- Job: guide the energy chain of a 12 m robot track as it lays itself down. Each 4 m bed section gets a channel, which may be made of several pieces.
- Chain: 230 mm wide and 54 high. It rolls over in a bend whose centre is 126 mm above the surface it lies on.
- Below: five steel cross members 80 mm wide, 900 mm apart, the middle one at mid-length.
- End plates leave 3,960 mm of length. Where two sections meet, the chain passes through openings in these plates, which are 244 mm wide, centred on the channel and open at the top.
- In one section the chain's fixed bracket is held by two M8 screws, 80 mm either side of the channel's centre line and 1,745 mm from mid-length.
- Load: less than 10 kg a metre. Coolant runs in.
- Volume: channels for 120 sections a year.

I split the channel along its middle into two equal angles of 2 mm S235. Each needs one bend, and the same piece turned round makes the other side. It is laser-cut, its edges are broken by hand because hands meet them, and it is folded and welded to the cross members.

Two angles stand 244 mm apart outside and 240 inside, which leaves the chain 5 mm a side. The walls are 125 mm high and end about level with the bend's centre, so they guide the chain's lower half as it comes down. Where two sections meet, the walls' outsides are level with the edges of the end plates' openings, so these edges lie 2 mm behind the walls' inner faces, and each wall must be welded to within 2 mm of its place. In a channel 256 mm wide the edges would stand 4 mm inside the walls, and a chain that comes down along a wall would catch on them. The floors stop 1 mm short of the centre line, and the 2 mm slot between them lets coolant out.

Each angle has a 9 mm hole 1,745 mm either side of its middle. Only one section uses them, but all six angles stay alike.

CAD program (CadQuery, mm):

```python
"""Chain trough."""

import cadquery as cq

CLEAR = {3: 3.4, 4: 4.5, 5: 5.5, 6: 6.6, 8: 9, 10: 11, 12: 13.5, 16: 17.5, 20: 22}  # ISO 273, medium

EDGE_BREAK = 0.25  # of cut edges that a hand meets
SECTIONS, SECTION_L, END_T = 3, 4000, 20
BED_L, BEAM_L = SECTIONS * SECTION_L, SECTION_L - 2 * END_T
TROUGH_W = 244  # outside; as wide as the end plates' openings, so that their edges lie behind the walls' inner faces
TROUGH_H = 125
TROUGH_T = 2
CHAIN_PITCH = 78
CHAIN_BEND_X, CHAIN_LINKS = 800, (140, 3)  # links in the lower and the upper run, as it lies with the carriage at its left stop
CHAIN_END_X = CHAIN_BEND_X + CHAIN_LINKS[0] * CHAIN_PITCH
TOW_L = 50
TROUGH_HOLE_X = CHAIN_END_X + TOW_L / 2 - BED_L + SECTION_L / 2
TROUGH_HOLES = [(-TROUGH_HOLE_X, 80), (TROUGH_HOLE_X, 80)]

# one of its two angles, with an inner radius of TROUGH_T
trough = (
    cq.Workplane("YZ")
    .moveTo(1, 0)
    .lineTo(TROUGH_W / 2 - 2 * TROUGH_T, 0)
    .tangentArcPoint((TROUGH_W / 2, 2 * TROUGH_T), relative=False)
    .lineTo(TROUGH_W / 2, TROUGH_H)
    .lineTo(TROUGH_W / 2 - TROUGH_T, TROUGH_H)
    .lineTo(TROUGH_W / 2 - TROUGH_T, 2 * TROUGH_T)
    .tangentArcPoint((TROUGH_W / 2 - 2 * TROUGH_T, TROUGH_T), relative=False)
    .lineTo(1, TROUGH_T)
    .close()
    .extrude(BEAM_L / 2, both=True)
)

# the cut edges: round both ends, and along both free sides
trough = trough.faces("<X or >X or <Y or >Z").edges().chamfer(EDGE_BREAK)

holes = cq.Workplane("XY").pushPoints(TROUGH_HOLES).circle(CLEAR[8] / 2).extrude(TROUGH_T)

result = trough.cut(holes)
```
